Two battery packs stand side by side in a robot's hull, and a bar across their tops holds them down. Two of these parts tie the bar to the floor, in the gap between the packs. Twenty a year.

- Packs: 160 high, 5.4 kg each, standing on a 1.5 mm tray over a 2 mm floor. The gap between them is 56 wide.
- Each part's axis is 19.5 from the middle of the gap, one toward each pack.
- Two cables run along the gap, within 7.5 of its middle.
- Bar: 2 mm steel, its underside 4 above the packs. Foam pads in that space press each pack down with three times its weight.
- M8 x 16 screws, from under the floor and from above the bar.
- The bar must come off from above without the part turning loose below.

Height is the packs' 160 plus the 4 for squeezed foam: 164. Made to that length, the post is a dead stop. The bar screws down hard onto it and the foam always gets the same squeeze, whoever tightens it.

The diameter is 16. That leaves 0.5 to the pack beside it, so the posts also keep the packs from sliding together, and 4 to the cables on the other side.

Strength hardly matters: the foam pulls each post with about 160 N. So it is drawn 6061 bar, light and free of rust, with only the ends faced and tapped. The M8 threads are 20 deep. The lower screw enters by 12.5 and the upper by 14, so neither bottoms, and each has its own thread. The post is round, so only friction and thread locker keep it from turning with the upper screw; the lower one has to be tightened harder.

The model, in build123d:

```python
"""Battery post."""

import math
from build123d import *

PITCH = {3: 0.5, 4: 0.7, 5: 0.8, 6: 1, 8: 1.25, 10: 1.5, 12: 1.5}
BATTERY_SIZE = (195, 130, 160)
PAD_GAP = 4
BATTERY_POST_L = BATTERY_SIZE[2] + PAD_GAP
BATTERY_POST_D = 16
CUT = Mode.SUBTRACT
ON_BASE = (Align.CENTER, Align.CENTER, Align.MIN)


def half_section(*points, edge=0.5):
    """The section of a turned piece from (diameter, z) points, its outer corners chamfered. A third number is that corner's own chamfer."""
    flat = [Vector(p[0] / 2, p[1]) for p in points]
    hand = sum(a.cross(b).Z for a, b in zip(flat, flat[1:] + flat[:1]))
    outline = []
    for k, p in enumerate(flat):
        back, ahead = flat[k - 1] - p, flat[(k + 1) % len(flat)] - p
        size = points[k][2] if len(points[k]) > 2 else min(edge, back.length / 3, ahead.length / 3)
        square = abs(back.normalized().dot(ahead.normalized())) < 0.1
        if size and square and p.X > 0 and ahead.cross(back).Z * hand > 0:
            outline += [p + back.normalized() * size, p + ahead.normalized() * size]
        else:
            outline.append(p)
    return Plane.XZ * Face(Wire.make_polygon(outline))


def rod(d, z0, z1, at=((0, 0),), plane=Plane.XY, mode=Mode.ADD):
    """Round bosses, or with mode=CUT holes, from z0 to z1 over a plane."""
    with Locations(*[plane.location * Pos(*p, min(z0, z1)) for p in at]):
        Cylinder(d / 2, abs(z1 - z0), align=ON_BASE, mode=mode)


def tap(size, face, depth, at=((0, 0),), plane=Plane.XY):
    """Blind tapped holes from a face; depth is negative downward. The tap drill goes three pitches further."""
    rod(size, face, face + depth, at, plane, CUT)
    rod(round(size - PITCH[size], 1), face, face + depth + math.copysign(3 * PITCH[size], depth), at, plane, CUT)


with BuildPart() as post:
    revolve(half_section((0, 0), (BATTERY_POST_D, 0), (BATTERY_POST_D, BATTERY_POST_L), (0, BATTERY_POST_L)), Axis.Z)
    tap(8, 0, 20)
    tap(8, BATTERY_POST_L, -20)

result = post.part
```
